The arm carries a cleaning robot's driven wheel and swings it down 25°. Places are (rearward, up) from the robot's centre on the floor, wheel raised; depth runs outboard from the motor's face.

- Pivot pin, 4 mm: (−63, 19).
- Motor, inboard: (−53, 37), can 27.7 × 32.6, boss 10, M2.5 screws 16 apart.
- Gear pins, 2 mm: (−40.6, 43.6), (−28.1, 37), (−15.2, 42.8).
- Wheel bearing 688: (0, 35).
- Gear cover, outboard: inside depth 18.5, but 11.2 ahead of −35.6. Tapping screws, 2.2 mm: (−41, 24.5), (−20, 26), (8.5, 50.5).
- Upper stop: height 56.5, above the axle. Lower stop, met when dropped: (−42.3, 57.5 to 61.5).
- Spring loop, 0.7 wire: pulls rearward with 11 N at (−58, 62), depth 8.5.
- Switch plunger: (−53, 53.4), depth −22, pressed until the wheel hangs 24 down.

Wheel load 18 N, torque 0.6 N m. Dusty. 300,000 yearly.

Gear centres, pivot and stops all have to hold their places to one another, so one PC-ABS moulding carries them. It is stiffer and tougher than ABS round pressed pins.

The base is a 2 mm plate. The wheel's bearing presses into a 15.92 mm seat and the gear pins into 1.98 mm holes. At the pivot a boss 16 mm long grips the pin over its first 7.5 mm and then opens, which eases pressing.

A pad above the axle meets the upper stop, so the robot's weight goes straight down rather than through the pivot. A horn carries the spring on a barbed finger, which keeps the loop on as the arm drops. The horn's flat heel meets the lower stop squarely.

A sleeve 26 mm long surrounds the motor, with 0.3 mm or more of clearance. A cam along it holds the plunger in, then falls away near full drop. The mould parts at the motor's face, and sleeve and posts draw in opposite directions. The 7 mm behind the finger is shaped by steel from the motor's side. A ledge that leaned 0.6° like the ribs would trap that steel by 0.07 mm, so its top behind the finger rises outboard at 3° instead, from height 58.5 at the motor's face to 58.9 at depth 7. The same steel nicks the horn's edge by 0.6 mm, below the part of the heel that meets the stop.

The part in CadQuery (millimetres):

```python
"""Left wheel arm. The gear plate that swings: x points rearward and y up from the robot's centre on the floor, and z outboard from the motor's face."""

import math
import cadquery as cq

WALL = 2
THIN = 1.6  # wall of small mouldings
DRAFT = 1
LEAN = 0.6  # draft of ribs, bosses and bores
PLAY = 0.2
PRESS = 0.08
PIN_STRAIN = 0.01
LAND, LEAD_IN = 2.5, 0.3  # the straight part of a moulded seat, and the chamfer at its mouth
SMALL_BOSS = 4.6
SMALL_PILOT = 1.8
FLOOR = 19  # underside of the chassis
MODULE = 0.6
PINION_TEETH, IDLER_TEETH, WHEEL_TEETH = 13, 34, 44
STAGE = MODULE * (PINION_TEETH + IDLER_TEETH) / 2
IDLER_L = 7.8
FIRST_PLANE = 2.5
PLANE_STEP = 3.7
PIN_D, PIN_L, PIN_BOSS = 2, 12, 4.4
CASE_R, POST_R, CASE_DEPTH = 13.1, 5, 18.5  # the case round an idler and round a screw post; its inner depth
SMALL_BEARING = (8, 16, 5)  # 688
PIVOT_D = 4
WHEEL_MOTOR = (27.7, 32.6, 10, 2, 2.3, 9, 16, 2.5)
WHEEL_D = 70
AXLE, ARM_PIVOT, ARM_MOTOR = (0, WHEEL_D / 2), (-63, FLOOR), (-53, 37)
ARM_X, ARM_DROP, ARM_ZIGZAG = 127.5, 25, 28  # the motor's face; degrees of drop (28 mm); lie of the gear train
ARM_STEP_Y, ARM_LOW_DEPTH = -35.6, 11.2
ARM_POSTS = [(-41, 24.5), (-20, 26), (8.5, 50.5)]
ARM_STOP_Y, ARM_STOP_Z = (0, 13), 56.5  # the pad over the axle that carries the robot
DROP_STOP_Y, DROP_STOP_Z = -42.3, (57.5, 61.5)  # the end of the chassis' rib, where the horn's heel meets it at full drop
HORN, HORN_R, HORN_ROOT, HORN_ROOT_R = (-65.5, 62), 4.5, (-62, 45), 9
SPRING_X = 136
FINGER_Y = (-58, -55.3)
FINGER_T = 3
SLEEVE_D = 32.4
SLEEVE_L = 26
DROP_CAM_R, DROP_CAM_T, DROP_CAM_FALL, DROP_CAM_ANGLES = 35.9, 1.7, 2.1, (62, 84, 91.5, 99.5)  # about the pivot: start, end of its web, of its dwell and of its ramp


def polar(r, angle, about=(0, 0)):
    return about[0] + r * math.cos(math.radians(angle)), about[1] + r * math.sin(math.radians(angle))


def heading(a, b):
    return math.degrees(math.atan2(b[1] - a[1], b[0] - a[0]))


def turned(point, angle, about=(0, 0)):
    return polar(math.dist(point, about), heading(about, point) + angle, about)


def lean(height, draft=DRAFT):
    return height * math.tan(math.radians(draft))


def block(x0, x1, y0, y1, z0, z1, draft=0):
    """A block from z0 to z1; with draft it narrows toward z1."""
    middle = ((x0 + x1) / 2, (y0 + y1) / 2, z0)
    return cq.Workplane("XY", origin=middle).rect(x1 - x0, y1 - y0).extrude(z1 - z0, taper=draft)


def disc(d, centres, z0, z1, draft=0):
    """Round pegs from z0 to z1; with draft they narrow toward z1."""
    return cq.Workplane("XY", origin=(0, 0, z0)).pushPoints(centres).circle(d / 2).extrude(z1 - z0, taper=draft)


def hull(circles):
    """The line round circles (centre, r), as a belt would lie."""
    touch = [max(circles, key=lambda k: k[0][0] * math.cos(t) + k[0][1] * math.sin(t) + k[1]) for t in (math.radians(a / 2) for a in range(720))]
    ring = [k for k, before in zip(touch, touch[-1:] + touch) if k is not before]
    normals = [heading(a, b) - math.degrees(math.acos((ra - rb) / math.dist(a, b))) for (a, ra), (b, rb) in zip(ring, ring[1:] + ring[:1])]
    belt = cq.Workplane("XY").moveTo(*polar(ring[0][1], normals[-1], ring[0][0]))
    for (c, r), (c2, r2), start, end in zip(ring, ring[1:] + ring[:1], normals[-1:] + normals, normals):
        belt = belt.threePointArc(polar(r, start + (end - start) % 360 / 2, c), polar(r, end, c))
        if c2 is not ring[0][0]:
            belt = belt.lineTo(*polar(r2, end, c2))
    return belt.close()


def seat(d, floor, mouth, at=(0, 0), lead=LEAD_IN):
    """A bore that is straight where it grips, and opens from there to its mouth."""
    land = min(LAND, mouth - floor - lead)
    r = d / 2 + lean(mouth - floor - lead - land)
    profile = [(0, floor), (d / 2, floor), (d / 2, floor + land), (r, mouth - lead), (r + lead, mouth), (0, mouth)]
    return cq.Workplane("XZ", origin=(*at, 0)).polyline(profile).close().revolve(360, (0, 0), (0, 1))


def pressed(d):
    """The hole in PC-ABS for a steel pin."""
    return d * (1 - PIN_STRAIN)


def elbow(a, b, reach_a, reach_b):
    """The centre that lies so far from a and from b, left of the line between them."""
    span = math.dist(a, b)
    return polar(reach_a, heading(a, b) + math.degrees(math.acos((reach_a**2 + span**2 - reach_b**2) / (2 * reach_a * span))), a)


def plane(k):
    return FIRST_PLANE + k * PLANE_STEP


def motor_screws(train, motor):
    return [polar(motor[6] / 2, heading(*train[:2]) + a, train[0]) for a in (90, -90)]


def stepped(train):
    """Centre, lower face and length of each two-step idler between the motor and the output."""
    return [(at, plane(k), IDLER_L) for k, at in enumerate(train[1:-1])]


ARM_TRAIN = [ARM_MOTOR, polar(STAGE, ARM_ZIGZAG, ARM_MOTOR)]
ARM_TRAIN += [polar(STAGE, -ARM_ZIGZAG, ARM_TRAIN[1])]
ARM_TRAIN += [elbow(ARM_TRAIN[2], AXLE, STAGE, MODULE * (PINION_TEETH + WHEEL_TEETH) / 2), AXLE]
ARM_CASE = [(at, CASE_R) for at in ARM_TRAIN[:-1]] + [(AXLE, CASE_R + MODULE * (WHEEL_TEETH - IDLER_TEETH) / 2)] + [(at, POST_R) for at in ARM_POSTS]


def pin_foot(z, length):
    return max(0.5, z + (length - PIN_L) / 2)


def arm_depth(at):
    return ARM_LOW_DEPTH if at[0] < ARM_STEP_Y else CASE_DEPTH


FINGER_FOOT, FINGER_X = HORN[1] - 3, [SPRING_X - ARM_X + s * FINGER_T / 2 for s in (-1, 1)]


def spring_finger():
    """Its barb keeps the loop on as the arm drops."""
    (front, back), z = FINGER_Y, HORN[1]
    corners = [(front, FINGER_FOOT - 1), (front, z + 0.8), (front - 0.8, z + 1.8), (front - 0.8, z + 3), (back - 0.4, z + 3), (back - 0.2, FINGER_FOOT - 1)]
    return cq.Workplane("XY", origin=(0, 0, FINGER_X[0])).polyline(corners).close().extrude(FINGER_T)


def drop_cam():
    """Keeps the drop switch pressed for 17 degrees, and lets it change over at 21, when the wheel hangs 24 down."""
    start, web, dwell, end = DROP_CAM_ANGLES
    middle = DROP_CAM_R - DROP_CAM_T / 2
    height = SLEEVE_L - 1
    root, tip = DROP_CAM_T / 2, DROP_CAM_T / 2 - lean(height, LEAN)  # half the wall's thickness
    band = (
        cq.Workplane("XZ")
        .polyline([(middle - root, 0), (middle + root, 0), (middle + tip, -height), (middle - tip, -height)])
        .close()
        .revolve(dwell - start, (0, 0), (0, 1))
        .rotate((0, 0, 0), (0, 0, 1), start)
    )
    a, b = polar(middle, dwell), polar(middle - DROP_CAM_FALL, end)
    ramp = (
        cq.Workplane("YZ")
        .polyline([(-root, 0), (root, 0), (tip, -height), (-tip, -height)])
        .close()
        .extrude(math.dist(a, b))
        .rotate((0, 0, 0), (0, 0, 1), heading(a, b))
        .translate((*a, 0))
        .union(disc(DROP_CAM_T, [a], 0, -height, LEAN))
        .union(disc(DROP_CAM_T, [b], 0, -height, LEAN))
    )
    # the web runs from the band into the motor's sleeve
    rib = block(DROP_CAM_R - 4, DROP_CAM_R - 1, -6, 0, 0, -height, LEAN).rotate((0, 0, 0), (0, 0, 1), web)
    return band.union(ramp).union(rib).translate((*ARM_PIVOT, 0))


y, top = DROP_STOP_Y, DROP_STOP_Z[1]
dropped = ((y - HORN_R, top), (y, top), (y, top - 9), (y + 10, top - 17), (y - HORN_R, top - 17))
heel = cq.Workplane("XY").polyline([turned(p, ARM_DROP, ARM_PIVOT) for p in dropped]).close().extrude(WALL)  # a flat that meets the chassis at full drop, and a web at the horn's root
horn = hull([(HORN, HORN_R), (HORN_ROOT, HORN_ROOT_R)]).extrude(WALL)
stop = block(*ARM_STOP_Y, AXLE[1], ARM_STOP_Z, 0, WALL).edges("|Z").fillet(1)

arm = (
    hull(ARM_CASE + [(ARM_MOTOR, SLEEVE_D / 2)])
    .extrude(WALL)
    .union(horn)
    .union(stop)
    .union(hull([(ARM_PIVOT, 4.2), (ARM_MOTOR, 11)]).extrude(WALL))
    .union(heel)
)

# pivot
arm = (
    arm.union(disc(8.4, [ARM_PIVOT], WALL, 16, DRAFT))
    .cut(disc(pressed(PIVOT_D), [ARM_PIVOT], 0, 7.5))
    .cut(disc(PIVOT_D + 0.35, [ARM_PIVOT], 16, 7.5, DRAFT))
)

# spring finger
arm = (
    arm.union(block(HORN[0] - 1, FINGER_Y[1], FINGER_FOOT - 2.2, FINGER_FOOT, 0, FINGER_X[1], LEAN))
    .cut(block(FINGER_Y[0] - 1.2, FINGER_Y[1] + 1, FINGER_FOOT - 0.5, HORN[1] + 4, 0, FINGER_X[0], 3))  # the steel behind the finger, which draws toward the motor
    .union(spring_finger())
)

# motor sleeve and drop cam
arm = (
    arm.union(disc(SLEEVE_D, [ARM_MOTOR], 0, -SLEEVE_L, LEAN))
    .union(drop_cam())
    .cut(disc(WHEEL_MOTOR[0] + 1.2, [ARM_MOTOR], -SLEEVE_L, 0, LEAN))
)

# bearing seat
bore, outside, width = SMALL_BEARING
arm = (
    arm.union(disc(outside + 4, [AXLE], 0, WALL - width - 1.5, LEAN))
    .cut(seat(outside - PRESS, WALL - width, WALL, AXLE))
    .cut(disc(outside - 3, [AXLE], WALL - width, WALL - width - 1.5, 3))
)

# a boss for each idler's pin, and posts for the cover
for at, z, length in stepped(ARM_TRAIN):
    arm = arm.union(disc(PIN_BOSS, [at], WALL, z - PLAY, LEAN))
    arm = arm.cut(disc(pressed(PIN_D), [at], z - PLAY, pin_foot(z, length)))
for at in ARM_POSTS:
    height = arm_depth(at)
    arm = arm.union(disc(SMALL_BOSS + 2 * lean(height - WALL, LEAN), [at], WALL, height, LEAN))
    arm = arm.cut(disc(SMALL_PILOT, [at], height, THIN, LEAN))

# the motor's seat
arm = arm.cut(disc(WHEEL_MOTOR[2] + 0.1, [ARM_MOTOR], 0, WALL))
arm = arm.cut(disc(WHEEL_MOTOR[7] + 0.3, motor_screws(ARM_TRAIN, WHEEL_MOTOR), 0, WALL))

result = arm
```
